This insulator takes a 10 kV stem through a transformer's earthed cover: oil below and inside, rain outside. It must stand 75 kV impulse, with 120 mm in air and 240 mm of creepage from live to earthed metal.

Datum: the cover's top face.
- Cover: 5 mm thick, hole 74 mm. Bare live metal in the oil stays 30 mm from it.
- Seal: 70 to 104 mm across, pressed to 3.2 mm.
- Four M10 studs on a 123 mm circle, 60 mm high. Their claws press down at 26 mm and reach in to a radius of 42.5 mm.
- Stem M12. Its collar, 20 mm square and 16 mm high, bears upward through a 2 mm cushion, 20 mm below the insulator's top, and must not turn.
- Cap: a 44.5 mm skirt, 3 mm deep, over the top.
- Lower end: a disc with a 31 mm spigot.

The next insulator is 200 mm away. 4,500 a year.

Porcelain stands rain, sun and hot oil for decades. The body is turned while green, then glazed and fired, so all but one feature is round.

The top is 237 mm up. The cap's skirt ends at 234 mm, which leaves about 175 mm in air above the studs. Two sheds, 140 and 136 mm across, lengthen the surface path to about 310 mm; their undersides are hollowed, so water drips off at the edge. Neighbouring sheds stay 60 mm apart.

The flange, 104 mm across, sits on the seal and offers the claws its upper face at 26 mm. Below it a 70 mm shank passes the cover and ends 45 mm under it, so the stem is covered well past the earthed edge.

The 32 mm bore takes the disc's spigot and the oil. Near the top is the one feature that isn't round, a pocket 21 mm square: it holds the collar against turning, and its roof takes the stem's pull.

The model, in OpenSCAD:

```openscad
// HV insulator.

$fn = 180;

SQUEEZED = 0.8;  // a flat seal's seat, as a share of its free thickness
SEAT_T = 4;
SEAT = SQUEEZED * SEAT_T;

HV_FLANGE_D = 104;
HV_FLANGE_TOP = 26;
HV_FOOT_D = 77;
HV_BODY_D = 72;
HV_SHED_D = 140;
HV_HEAD_D = 43;
HV_TOP = 237;

HV_SHED_Z = [80, 186];
HV_SHED_RISE = [25, 29];
HV_SHED_LIP = 8;
HV_TOP_SHED_D = 136;
HV_NECK_D = 47;
HV_HEAD_H = 5;

HV_SHANK_D = 70;
HV_SHANK_L = 50;
HV_BORE = 32;
HV_THROAT_D = 14;
HV_THROAT_L = 20;
HV_FUNNEL_L = 10;
HV_DRIP_D = [120, 116];
HV_UNDERCUT = 4;

COLLAR_R = 2;
COLLAR_POCKET_W = 21;
COLLAR_POCKET_H = 16;

function unit(v) = v / norm(v);

// The points of an arc of radius r that rounds corner p between its neighbours a and b.
function rounded(a, p, b, r) =
    let (
        to_a = unit(a - p),
        to_b = unit(b - p),
        turn = acos(-(to_a * to_b)),
        side = sign(cross(-to_a, to_b)),
        centre = p + unit(to_a + to_b) * r / cos(turn / 2),
        first = p + to_a * r * tan(turn / 2) - centre,
        start = atan2(first.y, first.x),
        steps = max(2, ceil($fn * turn / 360))
    )
    [for (k = [0 : steps])
        let (angle = start + side * turn * k / steps)
        centre + r * [cos(angle), sin(angle)]];

// A closed outline through corners [u, v], or [u, v, radius] where it is rounded.
module profile(corners) {
    n = len(corners);
    xy = [for (c = corners) [c[0], c[1]]];
    polygon([for (i = [0 : n - 1])
        each len(corners[i]) == 3
            ? rounded(xy[(i + n - 1) % n], xy[i], xy[(i + 1) % n], corners[i][2])
            : [xy[i]]]);
}

// The corners of the lower (0) or the upper shed, from the radius under it round its drip edge to the radius over it.
function shed(k, under, tip, over, blend) =
    let (z = HV_SHED_Z[k])
    [
        [under, z + HV_UNDERCUT, 5],
        [HV_DRIP_D[k] / 2, z, 20],
        [tip, z, 4],
        [tip, z + HV_SHED_LIP, 5],
        [over, z + HV_SHED_RISE[k], blend]
    ];

module collar_square(width, height) {
    linear_extrude(height)
        offset(r = COLLAR_R)
            square(width - 2 * COLLAR_R, center = true);
}

bore = HV_BORE / 2;
shank = HV_SHANK_D / 2;
flange = HV_FLANGE_D / 2;
foot = HV_FOOT_D / 2;
body = HV_BODY_D / 2;
head = HV_HEAD_D / 2;
throat = HV_THROAT_D / 2;
mouth = HV_TOP - HV_THROAT_L - COLLAR_POCKET_H;

difference() {
    rotate_extrude()
        profile([
            [bore, -HV_SHANK_L],
            [shank, -HV_SHANK_L, 5],
            [shank, SEAT],
            [flange, SEAT, 2],
            [flange, HV_FLANGE_TOP, 3],
            [foot, HV_FLANGE_TOP, 3],
            each shed(0, foot, HV_SHED_D / 2, body, 9),
            each shed(1, body, HV_TOP_SHED_D / 2, HV_NECK_D / 2, 24),
            [head, HV_TOP - HV_HEAD_H],
            [head, HV_TOP, 2],
            [throat, HV_TOP],
            [throat, mouth],
            [bore, mouth - HV_FUNNEL_L]
        ]);
    translate([0, 0, mouth - HV_FUNNEL_L])
        collar_square(COLLAR_POCKET_W, HV_FUNNEL_L + COLLAR_POCKET_H);
}
```
